- Job: spreads the forces of a palletizing robot's pedestal into a concrete floor.
- Datum: the plate's centre and upper face.
- On it stands a welded square of walls, 860 mm over the outside.
- From the middle of each wall a 15 mm thick rib runs outward, from 430 to 715 mm from the centre.
- It is held by M16 wedge anchors with 30 mm washers. Their number and places are open, but they must be reachable from above, outside the walls.
- Loads: 1,675 kg in all; an estimated 40 kN m of overturning in any direction; 7.8 kN m of twist about the vertical.
- Room on the floor: 1.65 m square.
- Dusty indoor hall.
- 60 a year.

Overturning decides this plate, so the anchors belong far out. I put six along each edge, 685 mm from the centre. Less the effect of the weight, an outer row then pulls (40,000 − 16,430 × 0.685) / 1.37 = 21 kN, or 3.5 kN per anchor. Twist adds less than 0.5 kN each.

The row sits 255 mm outside the wall. Without help from the ribs, 20 mm plate bends there at 21 kN × 255 mm / (860 × 20² / 6) = 93 MPa, which S235 bears easily.

The outline is 1,460 mm square, inside the room given, and leaves 45 mm from anchor centre to edge. The corners are clipped by 90 mm. Holes of 20 mm give M16 anchors 2 mm of play all round, for holes drilled in concrete. Anchors stand 180 mm apart, with a 380 mm gap at each rib.

Outline and holes are laser cut in one go, with no machining.

The part in CadQuery (millimetres):

```python
"""Floor plate. Z is 0 on its underside, so the datum, its upper face, lies at Z 20."""

import cadquery as cq

FLOOR_SIDE, FLOOR_CLIP, PLATE = 1460, 90, 20
ANCHORS = [point for along in (-550, -370, -190, 190, 370, 550) for edge in (-685, 685) for point in ((along, edge), (edge, along))]


def clipped(side, clip):
    a, b = side / 2, side / 2 - clip
    return [(b, -a), (a, -b), (a, b), (b, a), (-b, a), (-a, b), (-a, -b), (-b, -a)]


plate = (
    cq.Workplane("XY")
    .polyline(clipped(FLOOR_SIDE, FLOOR_CLIP))
    .close()
    .pushPoints(ANCHORS)
    .circle(10)
    .extrude(PLATE)
)

result = plate
```
